In a robot's wrist, two short cross shafts each carry a bevel gear inside and a spur gear outside. Each shaft is to be built up on the bench with its bearings and then pushed into the casting as a unit. Design the sleeve for that: two an arm, 240 a year.

Count along the shaft from the point where the bevel gears' axes cross. The bevel gear and its shim end at 33, and the spur gear's spacer begins at 96. The casting has a 58 mm bore, a face at 91, and four M5 threads on a 69 mm circle. One casting has an 80 mm recess over that face, which the sleeve must enter.

The shaft is 20 mm, with a 25 mm spacer tube between two 6204 bearings (20 x 47 x 14). The bevel teeth load the shaft with about 1 kN at 23. The gears run in grease and need a true axis.

The bevel gear overhangs its bearings, so these should stand as far apart as the room allows. The sleeve fills the whole 63 mm from 33 to 96, with a bearing flush in each end. Their centres are 49 mm apart, and the inner one takes 1 x (49 + 17) / 49 = 1.35 kN.

Between the two 47 mm seats, a land of 40 mm bore and 35 mm length gives each outer ring a shoulder. It clears the spacer tube easily.

Outside, the sleeve is 58 mm less two hundredths and slides into the casting, with a chamfer at its nose. A flange, 79 x 5 mm, sits on the face at 91 and still enters the 80 mm recess. Four 5.5 mm holes take M5 button screws, whose heads just stay within the rim.

It is turned from S355 bar in two chuckings. For the second it is held in soft jaws on its finished seat, so both bearing seats run true to each other.

The model, in CadQuery:

```python
"""Bearing cartridge. A cross shaft's two bearings stand against the ends of its land."""

import cadquery as cq

BEARINGS = {6004: (20, 42, 12), 6010: (50, 80, 16), 6204: (20, 47, 14), 6210: (50, 90, 20), 6911: (55, 80, 13), 6916: (80, 110, 16)}
MITRE_BACK = 32
SHIM_T = 1
CARTRIDGE_D, CARTRIDGE_Y, CARTRIDGE_FLANGE, CARTRIDGE_PCD = 58, 91, (79, 5), 69
CLEARANCE = {4: 4.5, 5: 5.5, 6: 6.6, 8: 9, 10: 11, 12: 13.5, 16: 17.5, 20: 22, 24: 26}
SNUG = 0.01
LEAD = 1  # chamfer at the mouth of a fit
SIDES = (-1, 1)

CARTRIDGE_ENDS = (MITRE_BACK + SHIM_T, CARTRIDGE_Y + CARTRIDGE_FLANGE[1])
CARTRIDGE_LAND = (CARTRIDGE_ENDS[0] + BEARINGS[6204][2], CARTRIDGE_ENDS[1] - BEARINGS[6204][2])
CARTRIDGE_BORE = 40
CARTRIDGE_OUTSIDE = [(CARTRIDGE_D / 2 - LEAD, CARTRIDGE_ENDS[0]), (CARTRIDGE_D / 2 - SNUG, CARTRIDGE_ENDS[0] + 2 * LEAD), (CARTRIDGE_D / 2 - SNUG, CARTRIDGE_Y),
                     (CARTRIDGE_FLANGE[0] / 2, CARTRIDGE_Y), (CARTRIDGE_FLANGE[0] / 2, CARTRIDGE_ENDS[1])]
CARTRIDGE_BORES = [[(BEARINGS[6204][1] / 2 + LEAD, end), (BEARINGS[6204][1] / 2, end - way * LEAD), (BEARINGS[6204][1] / 2, land), (CARTRIDGE_BORE / 2, land)]
                   for way, end, land in zip(SIDES, CARTRIDGE_ENDS, CARTRIDGE_LAND)]

cartridge = (
    cq.Workplane("XZ")
    .polyline(CARTRIDGE_OUTSIDE + CARTRIDGE_BORES[1] + CARTRIDGE_BORES[0][::-1])
    .close()
    .revolve(360, (0, 0, 0), (0, 1, 0))
    .faces(">Z")
    .workplane(origin=(0, 0, CARTRIDGE_ENDS[1]))
    .polarArray(CARTRIDGE_PCD / 2, 45, 360, 4)
    .hole(CLEARANCE[5])
)

result = cartridge
```
